Between a robot's gearmotor and its wheel, this part holds the axle's bearings in line with the gearbox. Make 2,000 a year.

All lengths run from the gearbox's face, outward along the axle:
1. Gearbox: 42 mm across, pilot 28 × 2 mm, four M4 threads on a 35 mm circle. Long screws from the wheel side clamp everything.
2. Two ball bearings, 28 mm outside and 8 wide, at 12 to 20 and 23 to 31 mm. They slide in from the gearbox's end, already pressed onto the axle, and must be held both ways.
3. A 3 mm steel arm with a 26.2 mm hole lies against the housing at 33 mm and is centred by it.
4. The wheel's lip, 22 mm across, reaches back to 35 mm. Together they must keep threads out.
5. A set screw in the axle, at 7.5 mm, must be reached by a key from the side.
6. Tyre at 50 mm, 75 mm across: up to 76 N upward, 40 N sideways.
7. Room: 50 mm across.

Pilot and bearings share one diameter, so one 28 mm bore can take all three. Turned from the gearbox's end in a single set-up, it puts axle and gearbox on one line without any adjustment. Aluminium bar is enough: the outer bearing sees (76 × 34 + 40 × 37.5)/11 = 371 N.

The bore stops at 31 mm against a shoulder of 23 mm bore, which holds the outer ring. A circlip groove, 29.4 mm across, just inboard of 12 mm holds the set from the other side.

The outside is 44 mm. That leaves 2.35 mm outside the 4.3 mm screw holes, and 1.35 mm between them and the bore, or 0.65 mm at the circlip's groove. Beyond the arm's face a 26 mm spigot runs on for 5 mm. It centres the arm, and its bore overlaps the wheel's lip by 3 mm with about half a millimetre of gap, a narrow path for a thread. One 4.5 mm side hole lets the key in.

The part in CadQuery (millimetres):

```python
"""Bearing housing. The 28 bore takes the gearbox's pilot and both 6001 bearings."""

import cadquery as cq

gearbox_x = 98
gearbox_circle = 35
housing_d, housing_l, spigot_d = 44, 33, 26
bearing_xs = (110, 121)
set_screw_x = 105.5

housing_outside = [(housing_d / 2 - 0.5, 0), (housing_d / 2, 0.5), (housing_d / 2, housing_l - 0.5), (housing_d / 2 - 0.5, housing_l), (spigot_d / 2, housing_l),
                   (spigot_d / 2, housing_l + 4.5), (spigot_d / 2 - 0.5, housing_l + 5)]
housing_inside = [(14.5, 0), (14, 0.5), (14, housing_l - 2), (11.5, housing_l - 2), (11.5, housing_l + 5)]
housing_groove = (29.4, bearing_xs[0] - gearbox_x - 1.3, 1.3)  # DIN 472 - 28: diameter, start, width

housing = (
    cq.Workplane("XZ")
    .polyline(housing_outside + housing_inside[::-1])
    .close()
    .revolve(360, (0, 0, 0), (0, 1, 0))
)
groove = (
    cq.Workplane("XY", origin=(0, 0, housing_groove[1]))
    .circle(housing_groove[0] / 2)
    .extrude(housing_groove[2])
)
gearbox_holes = (
    cq.Workplane("XY")
    .polarArray(gearbox_circle / 2, 45, 360, 4)
    .circle(2.15)
    .extrude(housing_l)
)
# for the key of the axle's set screw
key_hole = (
    cq.Workplane("YZ", origin=(0, 0, set_screw_x - gearbox_x))
    .circle(2.25)
    .extrude(housing_d)
)

result = housing.cut(groove).cut(gearbox_holes).cut(key_hole)
```
